The soft shell of a prosthetic foot stops at a wide rim so that the foot's inner module can be put in. This cap closes the ankle above that rim and is taken off by hand for inspection.

Requirements, with z up from the floor at ball level and y rearward from the leg's axis:

- Continue the shell's given skin from a wavy seam, z = 63 to 66, up to z = 84, where the ankle is about 110 mm long and 69 mm wide.
- Mate with the rim: a rebate 2.5 mm inside the skin and 4.2 mm deep, with a groove 0.9 mm deep in its outer wall, starting 1.7 mm under the seam, at full depth down to 2.6 mm and running out at the rebate's floor. Widths are taken square to the skin. Ribs on the rebate's floor stand 4.1 mm inside the skin.
- Leave an oval of at least 64 × 44 mm free at the top for the leg's receiver, which tilts in alignment. In walking it also moves within the cap, by up to 9 mm down, 6 mm back and 5 mm to either side.
- Stay on in walking; survive rain, −10 to 60 °C and a 1 m drop.
- 5,000 a year.

Snapping on by hand in the cold calls for a material that stretches and recovers, so the cap is injection moulded in TPU. The top is 2.8 mm thick and the skirt about 2.5 to 4 mm, thickest at the seam.

A spigot about 1.4 mm thick runs all round and reaches 4.0 mm below the seam, 0.2 mm short of the rebate's floor. It stands 0.1 mm clear of the rebate's wall. Its 0.9 mm bead therefore engages the rim by 0.8 mm. These widths too are square to the skin. At the front, where the skin leans by nearly 50°, they are half as large again on the level: the spigot is about 2.1 mm thick there and the bead engages by 1.2 mm. The bead's hooking face slopes by only 10°, so it holds in walking and comes free when the soft rim is peeled back. Two side slides form spigot and bead.

The inside rises from the spigot without a step, with about 1.5° of draft or more, so the core has no undercut. The opening is about 70 × 50 mm with a 1.1 mm chamfer. With 5 mm of movement to either side, that width clears a receiver of 40 mm. A wider one touches the edge on uneven ground, and a tilted one sooner; the edge is soft.

The model, in build123d:

```python
"""Ankle cap."""

import functools
import math
from bisect import bisect
from build123d import *

HEEL_HEIGHT = 5
BUILD_HEIGHT = 67  # from under the heel to the crown of the dome on which the leg's receiver sits
PAST = 80  # clear of the foot, to the sides and behind
DOME_CROWN = HEEL_HEIGHT + BUILD_HEIGHT
PYRAMID_H = 12
PYRAMID_TOP = DOME_CROWN + PYRAMID_H
FOOT_ROWS = [
    (-150, -37, 43.5, 2, 12, 23.5, -14, 2.4, 0),
    (-132, -38.5, 49.5, 0.7, 11.5, 28, -13.5, 2.3, 0),
    (-112, -41.5, 53, 0.2, 10, 35.5, -12, 2.2, 0),
    (-88, -41, 51.5, 1, 10.5, 47, -9.5, 2, 3),
    (-62, -37, 45, 3.5, 14, 59.5, -7.5, 2.1, 6),
    (-32, -33, 39.5, 5.5, 17.5, 67, -3.5, 2.4, 6.5),
    (0, -31.5, 38, 5, 17.5, 64.5, 0, 2.6, 1.5),
    (30, -30.5, 33.5, 5, 16, 59, 0, 2.3, 0),
    (67, -30, 29.5, 5, 17, 56.5, 0, 2.1, 0),
]
HEEL_ROUND, BALL_ROUND, SOLE_FULLNESS = 38, 28, 4
CAP_TOP = PYRAMID_TOP
ANKLE_RADII = [32.9, 34.5, 35.7, 37.6, 42, 50.4, 59.9, 57.1, 46.4, 39.4, 36.4, 35.7, 35.8, 36.1, 37.4, 40.7, 46.3, 51.5, 49.6, 41.9, 35.2, 31.5, 30.4, 31.2]
ANKLE_ROWS = [(30, 2.1, 1.04, 0.98, 1.01), (48, 1.73, 1.03, 1.01, 1.04), (64, 1.37, 1.02, 1.02, 1.05), (74, 1.16, 1.01, 1.01, 1.02), (CAP_TOP, 1, 1, 1, 1), (94, 0.86, 0.99, 0.99, 0.98)]
ANKLE_FOOT, ANKLE_ROUND, ANKLE_BLEND = 62, 48, 16  # where the ankle starts to round off into the foot, over what depth, and how softly
TOE_ROWS = [
    [(-191, -24, 12.5, 5.5, 23.5), (-176, -26, 12.5, 5, 28.5), (-158, -26.5, 11, 4.5, 29), (-136, -27.5, 12.5, 2, 31), (-112, -28.5, 14.5, 3.5, 34), (-85, -23, 11, 8, 32)],
    [(-193, -1, 8, 7, 17.5), (-182, -1.5, 8, 6, 21), (-167, -2.5, 8, 6, 24.5), (-150, -4, 9, 5, 28), (-125, -3.5, 10, 4, 32.5), (-95, -3, 10, 7, 37)],
    [(-188.5, 11, 8, 6.5, 16.5), (-179, 12.5, 8.5, 5, 20), (-164, 12, 8.5, 4.5, 24), (-147, 11, 9, 3.5, 27.5), (-124, 13.5, 10, 4, 30.5), (-95, 14.5, 10, 7, 33.5)],
    [(-178, 22, 7.5, 6, 15.5), (-168, 24, 8.5, 4.5, 18.5), (-155, 25, 9, 3.5, 23), (-140, 25.5, 9, 3, 26.5), (-120, 28, 10, 4, 28.5), (-95, 28, 10, 7, 28.5)],
    [(-162.5, 34.5, 7, 5.5, 13.5), (-154, 36.5, 8, 4.5, 16.5), (-143, 39, 9, 3, 21), (-130, 40.5, 9.5, 2.5, 24), (-115, 41.5, 10, 2.5, 24), (-95, 40.5, 9, 4, 22)],
]
TOE_TIP_ROUND, TOE_ROOT_ROUND = [13, 8, 8, 8, 7], 25
GROOVE_ROWS = [(-200, 2.5), (-165, 2.7), (-138, 4), (-110, 8.5), (-60, 8.5)]  # y, how softly the toes run into each other and the instep
WEB_X, WEB_Z, WEB_Y, WEB_SIZE = -12, 14.5, -178, (11, 6, 9)
SPINE_ROWS = [(0, -100, 0, 104, 0, 0, 22, 0), (5, -100, 11.5, 102, 0, 0, 26, 0), (11, -100, 22.5, 96, 0, 0, 32, 0), (16, -100, 33, 83, 0, 0, 22, 0), (21, -100, 50, 64, 2, 9, 6, 0.2),
              (25, -101, 73, 55, 4, 23, 0, 0.55), (28, -104, 90, 57, 4.5, 33, 0, 0.8)]
TIP_ROWS = [(-1, -31, -180, 15), (-0.6, -19, -180, 14.5), (-0.15, -2, -183, 13), (0.2, 12, -180, 12.5), (0.6, 26, -168, 11.5), (1, 37, -153, 10)]
SEAM_ROWS = [(-90, 64), (-48, 64.5), (-20, 66), (5, 66), (30, 65), (PAST, 63)]  # y, z of the wavy seam between shell and cap
RIM_UNDER, RIM_W, RIM_LAND, REBATE_DEPTH = 57, 6.7, 2.5, 4.2
CAP_PLATE, CAP_WALL, CAP_EDGE_R, CAP_SEAM_R = 2.8, 2.5, 1, 0.5
CAP_LEVELS = [CAP_TOP - 4.4 * k for k in range(6)]  # its sections, down past the seam
OPENING_RADII = [34.6, 33.4, 30.1, 27.2, 26, 25.4, 24.9, 24.3, 24.2, 25.9, 29.7, 34, 35.6]  # at even steps from the front round to the back
OPENING_CHAMFER = 1.1
SPIGOT_T, SPIGOT_PLAY, CAP_DRAFT = 1.4, 0.1, 1.5
BEAD_H, BEAD_HOOK, BEAD_LAND, BEAD_LEAN = 0.9, 1.7, 0.5, 10  # its height, how far under the seam it hooks, its crest, and the slope of its hooking face


def curve(rows):
    """A smooth curve through rows: it gives the other columns at any value of the first."""
    places = [row[0] for row in rows]
    near = [(rows[max(k - 1, 0)], rows[min(k + 1, len(rows) - 1)]) for k in range(len(rows))]
    slopes = [[(v - u) / (b[0] - a[0]) for u, v in zip(a[1:], b[1:])] for a, b in near]

    @functools.lru_cache(64)
    def at(s):
        s = min(max(s, places[0]), places[-1])
        k = min(bisect(places, s), len(rows) - 1) - 1
        h = places[k + 1] - places[k]
        t = (s - places[k]) / h
        rise, out, back = t * t * (3 - 2 * t), h * t * (1 - t) ** 2, h * t * t * (t - 1)
        return [a + (b - a) * rise + p * out + q * back for a, b, p, q in zip(rows[k][1:], rows[k + 1][1:], slopes[k], slopes[k + 1])]

    return at


def closed_curve(rows):
    """The same round a full turn, for rows at even steps; it takes degrees."""
    return curve([(360 * k / len(rows), *rows[k % len(rows)]) for k in range(-len(rows), len(rows) + 2)])


def side_curve(rows):
    """The height at any y of the spline through (y, z) rows."""
    spline = Edge.make_spline(rows)
    return curve([tuple(point)[:2] for point in spline.positions([k / 100 for k in range(101)])])


foot_at, ankle_at, groove_at, spine_at, tip_at = map(curve, (FOOT_ROWS, ANKLE_ROWS, GROOVE_ROWS, SPINE_ROWS, TIP_ROWS))
seam_at = side_curve(SEAM_ROWS)
toes_at = [curve(rows) for rows in TOE_ROWS]
ankle_radius_at = closed_curve([(r,) for r in ANKLE_RADII])


def sin(degrees):
    return math.sin(math.radians(degrees))


def cos(degrees):
    return math.cos(math.radians(degrees))


def tan(degrees):
    return math.tan(math.radians(degrees))


def off_oval(across, up, along, half, high, deep, fullness, end=2.3):
    """A section of that fullness (2 an ellipse, 4 nearly square), whose end is rounded over deep."""
    along = max(along, 0)
    size = ((abs(across / half) ** fullness + abs(up / high) ** fullness) ** (end / fullness) + (along / deep) ** end) ** (1 / end)
    return math.hypot(across, up, along) * (1 - 1 / size) if size > 1e-6 else -abs(high)


def blend(a, b, width):
    """Two parts joined, with a soft fillet between them."""
    return min(a, b) - width * max(1 - abs(a - b) / width, 0) ** 3 / 6


def off_foot(x, y, z):
    inner, outer, sole, widest, top, crest, fullness, arch = foot_at(y)
    z -= arch * ((outer - x) / (outer - inner)) ** 2 * min(max((top - z) / (top - sole), 0), 1)
    along, deep = (y - FOOT_ROWS[-1][0] + HEEL_ROUND, HEEL_ROUND) if y > 0 else (FOOT_ROWS[1][0] - y, BALL_ROUND)
    high, fullness = (top - widest, fullness) if z > widest else (widest - sole, SOLE_FULLNESS)
    return off_oval(x - crest, z - widest, along, (outer if x > crest else inner) - crest, high, deep, fullness)


def off_ankle(x, y, z):
    front, back, inner, outer = ankle_at(z)
    way = math.degrees(math.atan2(y, x))
    u = cos(way) / (outer + inner + (outer - inner) * cos(way)) * 2
    v = sin(way) / (back + front + (back - front) * sin(way) * (3 - sin(way) ** 2) / 2) * 2
    radius = ankle_radius_at(math.degrees(math.atan2(v, u)))[0] / math.hypot(u, v)
    return off_oval(math.hypot(x, y), 0, ANKLE_FOOT - z, radius, radius, ANKLE_ROUND, 2, 2.4)


def off_toe(k, x, y, z):
    middle, half, under, top = toes_at[k](y)
    tip, root = TOE_ROWS[k][0][0] + TOE_TIP_ROUND[k], TOE_ROWS[k][-1][0] - 10
    along, deep = (tip - y, TOE_TIP_ROUND[k]) if y < root else (y - root, TOE_ROOT_ROUND)
    return off_oval(x - middle, z - (under + top) / 2, along, half, (top - under) / 2, deep, 2.5, 2.4)


def off_skin(x, y, z):
    body = blend(off_foot(x, y, z), off_ankle(x, y, z), ANKLE_BLEND)
    if y > GROOVE_ROWS[-1][0]:
        return body
    soft = groove_at(y)[0]
    toes = off_oval(x - WEB_X, z - WEB_Z, WEB_Y - y, *WEB_SIZE, 2)
    for k in range(len(TOE_ROWS)):
        toes = blend(toes, off_toe(k, x, y, z), soft)
    return blend(body, toes, soft)


def skin_normal(point, step=0.2):
    """The way out through the skin, near a point."""
    here = off_skin(*point)
    slope = [off_skin(*(v + step * (k == axis) for k, v in enumerate(point))) - here for axis in range(3)]
    return [v / (math.hypot(*slope) or 1) for v in slope]


def under_skin(wall, sole=None):
    """The form that lies a wall's thickness under the skin: a step of that length, square to the skin, ends on it. The wall thickens to sole where the skin faces down."""
    def off(*point):
        stepped = point
        for _ in range(2):
            normal = skin_normal(stepped)
            depth = wall + ((sole or wall) - wall) * min(max(-1.2 * normal[2], 0), 1)
            stepped = [v + depth * n for v, n in zip(point, normal)]
        return max(off_skin(*stepped), off_skin(*point) + wall)  # the second holds in the grooves between the toes

    return off


def meet(off, start, way):
    """The point where a ray from inside leaves the form."""
    at = lambda t: tuple(a + b * t for a, b in zip(start, way))
    near, near_off, far = 0, off(*start), 1
    while (far_off := off(*at(far))) < 0:
        near, near_off, far = far, far_off, far + min(max(-0.7 * far_off, 0.7), 9)
    for _ in range(30):
        t = near + (far - near) * near_off / (near_off - far_off)
        if abs(miss := off(*at(t))) < 1e-3:
            break
        near, near_off, far, far_off = (t, miss, far, far_off) if miss < 0 else (near, near_off, t, miss)
    return at(t)


def ring(points):
    return Wire(Edge.make_spline(points, periodic=True, parameters=list(range(len(points) + 1))))


def ankle_rays(count=48):
    """Level rays that fan out round the ankle: where each starts, and its way."""
    return [((0, 24 * sin(angle), 0), (cos(angle), sin(angle), 0)) for angle in (360 * k / count for k in range(count))]


def waterline(z):
    """The ankle's outline at a height."""
    return ring([meet(off_skin, (*start[:2], z), way) for start, way in ankle_rays()])


def side_extrusion(outline):
    """An outline of (y, z) edges, drawn out to both sides."""
    return Solid.extrude(Plane.YZ.offset(-PAST) * Face(Wire(outline)), (2 * PAST, 0, 0))


def beside_curve(rows, z):
    """All that lies between a smooth line through (y, z) rows and the level z."""
    (first, low), (last, high) = rows[0], rows[-1]
    return side_extrusion([Edge.make_spline(rows), *Wire.make_polygon([(last, high), (last, z), (first, z), (first, low)], close=False).edges()])


@functools.cache
def rim_points(wall):
    """Points round the wavy seam, a wall's thickness under the skin."""
    points = []
    for start, way in ankle_rays():
        point = start
        for _ in range(3):
            point = meet(under_skin(wall), (*start[:2], seam_at(point[1])[0]), way)
        points.append(point)
    return points


def rim_ring(wall, drop=0.0, level=None):
    """Their ring, lowered by drop, or laid flat at a level."""
    return ring([(x, y, level or z - drop) for x, y, z in rim_points(wall)])


def opening(z, grow=0.0):
    radii = OPENING_RADII + OPENING_RADII[-2:0:-1]
    return Face(ring([((r + grow) * sin(360 * k / len(radii)), -(r + grow) * cos(360 * k / len(radii)), z) for k, r in enumerate(radii)]))


def spigot():
    """The cap's spigot with its bead, solid, from below the lead-in up into the skirt."""
    face, crest = RIM_LAND + SPIGOT_PLAY, RIM_LAND + SPIGOT_PLAY - BEAD_H
    root = BEAD_HOOK + SPIGOT_PLAY
    hook = root + BEAD_H * tan(BEAD_LEAN)
    rings = [rim_ring(face + SPIGOT_T / 2, level=RIM_UNDER), rim_ring(face + SPIGOT_T / 2, REBATE_DEPTH + SPIGOT_T / 2), rim_ring(crest, hook + BEAD_LAND), rim_ring(crest, hook), rim_ring(face, root),
             rim_ring(face, -1), rim_ring(2 * RIM_W, level=CAP_LEVELS[3])]
    return Solid.make_loft(rings, ruled=True)


def below_seam(drop):
    return beside_curve([(y, z - drop) for y, z in SEAM_ROWS], 0)


@functools.cache
def cap_outside():
    with BuildPart() as outside:
        add(Solid.make_loft([waterline(z) for z in CAP_LEVELS]))
        fillet(outside.edges().group_by(Axis.Z)[-1], CAP_EDGE_R)
        add(below_seam(0), mode=Mode.SUBTRACT)
        fillet(outside.faces().sort_by(Axis.Z)[0].edges(), CAP_SEAM_R)
        add(spigot())
        add(below_seam(REBATE_DEPTH - 2 * SPIGOT_PLAY), mode=Mode.SUBTRACT)
    return outside.part


@functools.cache
def cap_room():
    """The inside of the skirt rises from the spigot without a step: upright with draft, or under the skin where that leans in further."""
    wall, ceiling = RIM_LAND + SPIGOT_PLAY + SPIGOT_T, CAP_TOP - CAP_PLATE
    top = []
    for (start, way), foot in zip(ankle_rays(), rim_points(wall)):
        upright = math.dist(foot[:2], start[:2]) - (ceiling - foot[2]) * tan(CAP_DRAFT)
        leaning = math.dist(meet(under_skin(CAP_WALL), (*start[:2], ceiling), way)[:2], start[:2])
        top.append(Vector(*start[:2], ceiling) + Vector(way) * blend(upright, leaning, CAP_WALL))
    return Solid.make_loft([rim_ring(wall - 2 * SPIGOT_PLAY, level=RIM_UNDER - 1), rim_ring(wall), ring(top)], ruled=True)


def cap_opening():
    with BuildPart() as hole:
        loft([opening(CAP_TOP - 2 * CAP_PLATE, -0.1), opening(CAP_TOP - OPENING_CHAMFER), opening(CAP_TOP + 1, OPENING_CHAMFER + 1)], ruled=True)
    return hole.part


with BuildPart() as cap:
    add(cap_outside())
    add([cap_room(), cap_opening()], mode=Mode.SUBTRACT)

result = cap.part
```
